The impeller of a slurry pump slides on a keyed shaft and is held by one central screw. A piece is needed between the screw's head and the hub.

- Screw: M8 x 20, head 13 mm across, into the shaft's end.
- Hub: 36 mm outside, bore 20 mm, with a keyway that reaches 12.8 mm from the axis and runs right through.
- The shaft ends 2.5 mm inside the hub when new, and never less than 1 mm; more shims behind the hub take up wear.
- The piece must press on the hub, never on the shaft, and keep the key in.
- Load: up to 4.8 kN, if the pump's 2.5 bar acts on the whole 156 mm disc.
- It spins at 2,300 r/min in the inflow, among sand and small stones.
- 40 a year.

A stock M8 washer of 24 mm reaches 12 mm from the axis and would leave the keyway's end open at 12.8. So I turn one of 29 mm. It covers the keyway and stays inside the hub's 36 mm, so it faces the inflow but doesn't narrow its way past the hub.

It bridges the gap from the screw's head to the bore's edge, 3.5 mm all round. At 4 mm thick it is sheared at only 4,800/(π x 13 x 4) = 29 MPa under the head. Bending decides, and the screw's own pull counts too. With 304's yield point of 190 MPa the ring, 10 mm wide, dishes for good at 2π x 10 x 190 x 4²/(4 x 3.5) = 13,600 N. A stainless M8 screw at its usual full torque pulls about 16 kN, which is too much. So the screw goes in with thread locker and is tightened to 12 N m. That gives 12/(0.2 x 0.008) = 7,500 N, more than the load's 4.8 kN and little over half of what the washer bears. The washer is flat on both sides, so it can go on either way, and it touches only the hub because the shaft stops short. With 4 mm under its head the 20 mm screw still enters the shaft by 13.5 mm when new.

The bore is 9 mm, for an M8 screw. The material is 304 bar, against rust, and all edges get a 0.5 mm chamfer.

CAD program (build123d, mm):

```python
"""Impeller washer."""

from build123d import *

def length(steps):
    return sum(step[1] for step in steps)


EDGE = 0.5
IMPELLER_WASHER = ([(29, 4)], [(9, 4)])


def shape(*points):
    """A closed outline through (x, y) or (x, y, corner radius)."""
    with BuildSketch() as s:
        Polygon(*[p[:2] for p in points], align=None)
        for p in points:
            if len(p) > 2:
                fillet(s.vertices().sort_by_distance((p[0], p[1], 0))[0], p[2])
    return s.sketch


def contour(steps, bore=False):
    """(radius, z) along a row of turned steps, with a chamfer at each end and on each shoulder that a tool reaches from an end."""
    points, z, sign = [], 0, -1 if bore else 1
    size = [sign * d for d, _ in steps]
    for k, (d, length) in enumerate(steps):
        for end, beyond in ((0, size[:k][::-1]), (1, size[k + 1:])):
            pair = [(d / 2, z + end * length)]
            if not beyond or max(beyond) < size[k] - 3 * EDGE:
                pair = [(d / 2 - sign * EDGE, z + end * length), (d / 2, z + end * length + EDGE * (1 - 2 * end))][::1 - 2 * end]
            points += pair
        z += length
    return points


def half_section(outside, inside=()):
    """The half section of a turned piece that stands on z = 0."""
    bore = contour(inside, True) if inside else [(0, 0), (0, length(outside))]
    return Plane.XZ * shape(*contour(outside), *bore[::-1])


def turned(outside, inside=()):
    with BuildPart() as p:
        revolve(half_section(outside, inside), Axis.Z)
    return p.part


result = turned(*IMPELLER_WASHER)
```
